In the main vacuum valve of a plasma asher, a poppet carries an FKM O-ring down onto a flat seat. When the poppet lifts, the ring may stick to the seat and pull out. We need the part that keeps it in.

Datum is the poppet's lower face. In it is a plain round recess, 48.8 mm across and 2.3 mm deep, with an M4 thread in the middle of its floor. The O-ring (42 mm bore, 3 mm cord) lies with 0.4 mm of play inside the recess's outer wall and stands 0.7 mm proud. The seat surrounds a 40 mm bore, and the poppet's rim may land on it. A screw head may hang into that bore.

The stroke is 16 mm. The part sits in the exhaust of an oxygen plasma, at down to 0.05 mbar, so nothing may trap air or give off vapour. 30 a year.

The recess has an outer wall but no inner one, and this disc supplies it. Its edge is a cone: 37.5 mm across at the recess's floor and 43.2 mm at the mouth. Together they make half a dovetail. At the floor the groove is 5.65 mm wide, so the rubber has room when it is squeezed. At the mouth it is 2.8 mm, a little less than the 3 mm cord, which holds the ring in. A new ring is laid in freely and then shut in, without being forced past a lip.

The cone ends at the mouth in a lip with a radius of 0.2 mm. If it ran out sharp at 43.2 mm, its edge of 35 degrees would cut into the ring as the valve shuts. If that edge were merely rounded off, the mouth would open to 3.2 mm and no longer hold the cord. So the cone is drawn on to 44.26 mm, and its rounded lip reaches out to 43.2 mm.

The disc is 2 mm thick in a recess of 2.3 mm. It reaches out over the seat, which begins at 40 mm, so it has to stay those 0.3 mm back for the poppet's rim to land first.

A 4.5 mm hole takes one M4 screw, which should be a vented one, so that no air is trapped under it.

It is turned from 6061 in one chucking and left bare, since a coating could give off gas.

The part in build123d (millimetres):

```python
"""Ring keeper. Its cone makes a half dovetail of the poppet's recess.

The recess's floor is at z = 0, and z points to the mouth: the poppet's lower face is at z = 2.3.
"""

from build123d import *

CLEAR = {3: 3.4, 4: 4.5, 5: 5.5, 6: 6.6, 8: 9}
KEEPER_D = (37.5, 44.26)  # to the cone's sharp corner; the rounded lip reaches 43.2
KEEPER_T = 2
KEEPER_LIP = 0.2  # a sharp edge would cut the O-ring


def raised(sketch, z0, z1, on=Plane.XY, mode=Mode.ADD):
    extrude(on.offset(z0) * sketch, amount=z1 - z0, dir=on.z_dir, mode=mode)


def boss(d, z0, z1, at=((0, 0),), on=Plane.XY, mode=Mode.ADD):
    with BuildSketch(mode=Mode.PRIVATE) as outline:
        with Locations(*at):
            Circle(d / 2)
    raised(outline.sketch, z0, z1, on, mode)


def holes(d, z0, z1, at=((0, 0),), on=Plane.XY):
    boss(d, z0, z1, at, on, Mode.SUBTRACT)


def turned(profile, on=Plane.XY, mode=Mode.ADD):
    """A closed profile of (radius, z), revolved about the plane's normal."""
    with BuildSketch(mode=Mode.PRIVATE) as outline:
        Polygon(*profile, align=None)
    revolve(Plane(on.origin, on.x_dir, -on.y_dir) * outline.sketch, Axis(on.origin, on.z_dir), mode=mode)


with BuildPart() as keeper:
    turned([(0, 0), (KEEPER_D[0] / 2, 0), (KEEPER_D[1] / 2, KEEPER_T), (0, KEEPER_T)])
    fillet(keeper.edges().filter_by(GeomType.CIRCLE).sort_by(Axis.Z)[-1], KEEPER_LIP)
    holes(CLEAR[4], 0, KEEPER_T)

result = keeper.part
```
